- Takes the belt's drive in a rowing machine and passes it to a flywheel through a one-way roller clutch.
- Datum: the machine's middle plane; positions run to the right along the axle.
- Belt: PJ profile, six ribs at 2.34 mm pitch, centred at 23.5. It comes from a wheel of 167 mm effective diameter, and the flywheel side should turn 4 to 5 times as fast.
- Clutch: for a 20 mm shaft, from -17 to 9. Its rollers and bearings run straight on the part. The flywheel's hub ends at 10.
- Bearing 6000 (26 mm outside, 8 wide) from 27 to 35, on a fixed axle whose body is 13 mm across.
- A nut on the axle begins at 35.
- Torque up to 4 N·m, about 1,600 rpm, 1.4 million strokes. 20,000 a year.

Rollers that lock and release on bare metal need a hard, round surface. The whole part is therefore 100Cr6 bearing steel, turned in two chuckings, hardened, and then ground on the journal and hard-turned in the bearing's seat.

The journal is 20 mm across, as the clutch asks, and runs from -18 to 12. It covers the clutch's full length and leaves 2 mm between the hub and the pulley's body. A 14 mm bore clears the fixed axle by 0.5 mm all round.

The grooved body is 36 mm across, which gives 167 / 36 = 4.6 times the speed. It cannot shrink much: the bearing sits partly under the grooves, and between its 26 mm seat and the groove bottoms at 32 mm only 3 mm of steel remains. Placing the bearing there supports the belt's pull close to where it acts. The torque takes a difference of 4 N·m / 18 mm = 222 N between the belt's two runs; at a usual tension ratio of 3 they load the pulley with about 333 + 111 = 444 N together.

Six grooves, 2 mm deep with 20° flanks, match the belt. The seat is finished a hundredth under 26 mm for a press fit. This is done after hardening, which can shift a bore of this size by more than that hundredth.

The model, in FreeCAD:

```python
"""Small pulley. Grooved for a PJ6 belt; its hardened journal runs in the clutch."""

from math import radians, tan

import FreeCAD as App
import Part
from FreeCAD import Vector

BEARING_6000 = (10, 26, 8)
AXLE_SHOULDER = 27
BELT_WHEEL_Y = (12, 33)
PULLEY_D = 36
BELT_Y = 23.5
RIBS = 6
RIB_PITCH = 2.34
RIB_H = 2
RIB_TIP = 0.5
JOURNAL_D = 20
JOURNAL_END = -18
PULLEY_BORE = 14


def turned(profile):
    """A round part about z from corners (r, z)."""
    points = [Vector(r, 0, z) for r, z in profile]
    face = Part.Face(Part.makePolygon(points + points[:1]))
    return face.revolve(Vector(0, 0, 0), Vector(0, 0, 1), 360)


PRESS_BORE = 25.99
BEARING_END = AXLE_SHOULDER + BEARING_6000[2]


def rib_centres():
    return [(n - (RIBS - 1) / 2) * RIB_PITCH for n in range(RIBS)]


RIB_FLANK = RIB_H * tan(radians(20))

r, end = PULLEY_D / 2, BEARING_END
grooves = [p for z in rib_centres() for p in ((r, BELT_Y + z - RIB_TIP / 2 - RIB_FLANK), (r - RIB_H, BELT_Y + z - RIB_TIP / 2),
                                              (r - RIB_H, BELT_Y + z + RIB_TIP / 2), (r, BELT_Y + z + RIB_TIP / 2 + RIB_FLANK))]

result = turned([(PULLEY_BORE / 2, JOURNAL_END), (JOURNAL_D / 2 - 0.8, JOURNAL_END), (JOURNAL_D / 2, JOURNAL_END + 0.8), (JOURNAL_D / 2, BELT_WHEEL_Y[0]), (r - 0.5, BELT_WHEEL_Y[0]),
                 (r, BELT_WHEEL_Y[0] + 0.5), *grooves, (r, end - 0.5), (r - 0.5, end), (13.5, end), (PRESS_BORE / 2, end - 0.5), (PRESS_BORE / 2, AXLE_SHOULDER), (10, AXLE_SHOULDER),
                 (10, AXLE_SHOULDER - 1), (PULLEY_BORE / 2, AXLE_SHOULDER - 1)])
Part.show(result)
```
